Design the fixed plate that connects nine rotating cylinders to suction and delivery in turn. Angles count in the direction of rotation from the point where a piston is fully out; it is fully in at 180°.

A hard steel barrel runs on one side. Its ports lie on a 29 mm radius, 6 mm wide and 26° long over their round ends. The iron port block is on the other side, 6 mm away, with suction and delivery galleries on the same radius. A bearing cup, 42 mm in diameter, stands 3 mm out of the block, and a 4 mm pin stands 4 mm out at 38 mm radius, at 90°.

Delivery reaches 280 bar. The pistons, 165 mm² each, and a 560 N spring press the barrel onto the plate. The pump stands beside people, so pressure must change gently. 3,000 a year.

A steel barrel needs a softer partner, so the plate is CuSn12, turned, milled and lapped on both faces. It is 82 mm across. The bearing cup centres its 42.05 mm bore, and the pin stops it turning.

The lands run from 24.5 to 33.5 mm radius. Under the pressure half the slot and half of each land make about 7.5 x 91 = 683 mm². On average 4.5 pistons press with 743 mm², plus the spring, so oil carries some nine tenths and the barrel stays seated. Round the lands both faces are cut back 0.6 mm and vented, so that oil cannot lift more.

Suction has one long slot. Delivery has five short ones, whose 4.6 mm bridges tie the plate together against pressure.

The slots open 3° and 16° after the dead centres. Before that a V notch lets pressure change gradually, on the delivery side from dead centre and on the suction side from 7° ahead of it.

The model, in CadQuery:

```python
"""Valve plate."""

from math import cos, radians, sin
import cadquery as cq

REAR_BEARING = (20, 42, 15, 12)
FILM = 0.02
KIDNEY_R = 29
KIDNEY_W = 6
PLATE_D, PLATE_T, LAND, PLATE_GROOVE_W, PLATE_RELIEF, PLATE_VENTS = 82, 6, (24.5, 33.5), 3, 0.6, 6  # oil on either land carries 90% of the clamping force at most
SUCTION_SLOT, PRESSURE_SLOTS = (202, 137), [(35 + 29 * k, 8) for k in range(5)]  # start and sweep, from +x; they open 3 and 16 degrees after dead centre
NOTCH_TIP, NOTCH_LEAD, NOTCH_DEPTH = 13, 7, 1.6  # until then a cylinder breathes through a V notch only; the suction side's opens ahead of dead centre, by the lead
NOTCHES = [(NOTCH_TIP, PRESSURE_SLOTS[0][0]), (180 + NOTCH_TIP - NOTCH_LEAD, SUCTION_SLOT[0])]
PLATE_PIN_R = 38
PLATE_PIN_D = 4


def polar(r, angle):
    return r * cos(radians(angle)), r * sin(radians(angle))


def kidneys(slots):
    sketch = cq.Workplane("XY")
    inner, outer = KIDNEY_R - KIDNEY_W / 2, KIDNEY_R + KIDNEY_W / 2
    for start, sweep in slots:
        middle, end = start + sweep / 2, start + sweep
        (x0, y0), (x1, y1) = polar(KIDNEY_R, start), polar(KIDNEY_R, end)
        dx0, dy0 = polar(KIDNEY_W / 2, start - 90)
        dx1, dy1 = polar(KIDNEY_W / 2, end + 90)
        sketch = (
            sketch.moveTo(*polar(inner, start))
            .threePointArc(polar(inner, middle), polar(inner, end))
            .threePointArc((x1 + dx1, y1 + dy1), polar(outer, end))
            .threePointArc(polar(outer, middle), polar(outer, start))
            .threePointArc((x0 + dx0, y0 + dy0), polar(inner, start))
            .close()
        )
    return sketch


def turned(outside, inside):
    """A piece turned from round bar."""
    points = [(d / 2, z) for d, z in outside + inside]
    return cq.Workplane("XZ").polyline(points).close().revolve(360, (0, 0), (0, 1))


PLATE_BORE = REAR_BEARING[1] + 0.05
VALVE_PLATE = [(PLATE_D - 1, FILM - PLATE_T), (PLATE_D, 0.5 - PLATE_T), (PLATE_D, -0.5), (PLATE_D - 1, 0)]
PLATE_INSIDE = [(2 * LAND[0], 0), (2 * LAND[0], -PLATE_RELIEF), (PLATE_BORE + 0.6, -PLATE_RELIEF), (PLATE_BORE, -PLATE_RELIEF - 0.3),
                (PLATE_BORE, PLATE_RELIEF - PLATE_T), (2 * LAND[0], PLATE_RELIEF - PLATE_T), (2 * LAND[0], FILM - PLATE_T)]


def notch(tip, slot):
    """A 90 degree V that deepens from its tip on the running face to the middle of the slot's end."""
    a, b = (cq.Vector(*polar(KIDNEY_R, angle), FILM - PLATE_T) for angle in (tip, slot))
    deep = cq.Vector(0, 0, NOTCH_DEPTH)
    across = (b - a).normalized().cross(deep)
    p, q, r = b + deep, b - deep + across * 2, b - deep - across * 2
    faces = [
        cq.Face.makeFromWires(cq.Wire.makePolygon(corners, close=True))
        for corners in ([a, p, q], [a, q, r], [a, r, p], [p, r, q])
    ]
    return cq.Workplane(obj=cq.Solid.makeSolid(cq.Shell.makeShell(faces)))


def vents(z):
    return (
        cq.Workplane("XY", origin=(0, 0, z))
        .circle(LAND[1] + PLATE_GROOVE_W)
        .circle(LAND[1])
        .extrude(PLATE_RELIEF)
        .polarArray(PLATE_D / 2, 0, 360, PLATE_VENTS)
        .rect(PLATE_D - 2 * LAND[1] - PLATE_GROOVE_W, PLATE_GROOVE_W)
        .extrude(PLATE_RELIEF)
    )


plate = turned(VALVE_PLATE, PLATE_INSIDE)
plate = plate.cut(kidneys([SUCTION_SLOT, *PRESSURE_SLOTS]).extrude(-PLATE_T))
for ends in NOTCHES:
    plate = plate.cut(notch(*ends))
for z in (-PLATE_T, -PLATE_RELIEF):  # both faces are vented round their lands
    plate = plate.cut(vents(z))
plate = plate.cut(cq.Workplane("XY").moveTo(0, PLATE_PIN_R).circle(PLATE_PIN_D / 2 + 0.1).extrude(-PLATE_T))

result = plate
```
